This part closes the top of a four-stage immersion pump, guides its shaft and sends the water up a riser.

Heights are from the joint with the top stage, on the shaft's axis:

- The stage is 110 mm across, with a spigot 103.9 mm across and 2 mm high. Water leaves it through a 40 mm hole round the shaft, at up to 0.45 MPa.
- Four M6 tie bolts on a 119 mm circle come up past the stages and reach 14 mm above the joint.
- A bush, 22 mm across and 15 mm long, guides the 16 mm shaft. A 1 mm snap ring secures it from below.
- A 60.3 × 3 mm column stands on top, its end at 32 mm.
- The 19.05 mm riser is 50 mm off the axis, its end at 24 mm.
- Bush and stage must be in line within 0.03 mm, also with the seats of shaft seal and motor, which are further up on the same welded body.
- The pump is lifted through a 136 mm opening.
- Deionised water; stainless neighbours; 400 a year.

Nearly everything here is round about the shaft, so the head is turned from stainless steel 304; riser hole and threads are then machined. Welding on the column would pull it out of shape. The joint face, the 104 mm register for the stage and the 22 mm bush seat are therefore finished afterwards, in one set-up with the seats of seal and motor.

The tie bolts pass outside the 110 mm stages. A diameter of 132 mm leaves 3.5 mm outside their threads, and 2 mm all round in the opening. Pressure pulls with 0.45 MPa × 8,495 mm² = 3.8 kN, or 956 N a bolt, on 14 mm of engaged thread. The threads are 16 mm deep, so the bolts don't run out of them.

Below is a chamber with 12 mm of height over the stage. The roof is 18 mm thick because it holds the bush, its snap ring and a land beneath. A lip above stops the bush.

The riser's 16 mm passage runs 6 mm below the roof into the chamber's wall. Water enters from below and from the side, through about 220 mm², so the entry doesn't throttle the passage's 201.

CAD program (OpenSCAD, mm):

```openscad
// Pump head. z = 0 is the top of the stage's spigot, 2 mm above the joint.
// Its face, register and bush seat are cut after welding, in one set-up with the seats of seal and motor.

$fn = 192;
eps = 0.01;

M6 = [6, 1];  // diameter, pitch
DRILL_POINT = 140;
PIPE = [19.05, 1.2, 38];
SOCKET = 8;  // depth of the riser's welded socket
PLAY = 0.1;  // the socket's play, in diameter; the column's pilot and the snap ring's groove use it too
PIPE_WAY = 16;
COLUMN_D = 60.3;
COLUMN_T = 3;
RISER_R = 50;
COLUMN_BORE = COLUMN_D - 2 * COLUMN_T;
STAGE_BORE = 104;
REGISTER = 2;
HEAD_D = 132;
HEAD_H = 30;
TIE_PCD = 119;
BUSH_D = 22;
BUSH_L = 15;
HEAD_ROOF = 12;
BUSH_RING = [22.7, 19.2, 1];  // snap ring SB 22 under the bush
BUSH_RING_Z = HEAD_H - BUSH_L - 1.2;
HEAD_STOCK = 0.3;
SHAFT_D = 16;

// A cylinder about z, from z0 to z1.
module rod(d, z0, z1) {
    translate([0, 0, z0]) cylinder(d = d, h = z1 - z0);
}

// A drilled hole with its point, going up from z = 0.
module drill(d, deep) {
    rotate_extrude()
        polygon([[0, -eps], [d / 2, -eps], [d / 2, deep], [0, deep + d / 2 / tan(DRILL_POINT / 2)]]);
}

// A thread and its core hole, which runs on two pitches.
module tapped(size, deep) {
    drill(size[0] - size[1], deep + 2 * size[1]);
    rod(size[0], -eps, deep);
}

module head_holes() {
    translate([-RISER_R, 0, HEAD_H]) {
        rod(PIPE[0] + PLAY, -SOCKET, eps);
        rod(PIPE_WAY, 6 - HEAD_H, eps);
    }
    for (k = [0:3])
        rotate([0, 0, 45 + 90 * k])
            translate([TIE_PCD / 2, 0, -REGISTER])
                tapped(M6, 16);
}

module head_blank() {
    r = HEAD_D / 2;
    roof = HEAD_ROOF;
    pilot = COLUMN_BORE / 2 - 2 * PLAY;
    register = STAGE_BORE / 2 - HEAD_STOCK;
    seat = BUSH_D / 2 - HEAD_STOCK;
    face = -REGISTER - HEAD_STOCK;
    top = HEAD_H + REGISTER;
    edge = 1;          // outer chamfers and the fillet under the roof
    pilot_edge = 0.5;
    seat_edge = 1.3;

    difference() {
        rotate_extrude()
            polygon(concat(
                [
                    [register, face + edge], [register + edge, face],
                    [r - edge, face], [r, face + edge],
                    [r, HEAD_H - edge], [r - edge, HEAD_H],
                    [pilot, HEAD_H],
                    [pilot, top - pilot_edge], [pilot - pilot_edge, top],
                    [SHAFT_D / 2 + 1, top], [SHAFT_D / 2 + 1, HEAD_H],
                    [seat, HEAD_H],
                    [seat, roof + seat_edge], [seat + seat_edge, roof]
                ],
                [for (a = [90:-7.5:0]) [register - edge + edge * cos(a), roof - edge + edge * sin(a)]]
            ));
        rod(BUSH_RING[0], BUSH_RING_Z, BUSH_RING_Z + BUSH_RING[2] + PLAY);
        head_holes();
    }
}

module head() {
    difference() {
        head_blank();
        rod(HEAD_D + 2, -REGISTER - HEAD_STOCK - 1, -REGISTER);
        rod(STAGE_BORE, -REGISTER - eps, REGISTER);
        rod(BUSH_D, HEAD_ROOF - eps, HEAD_H);
    }
}

head();
```
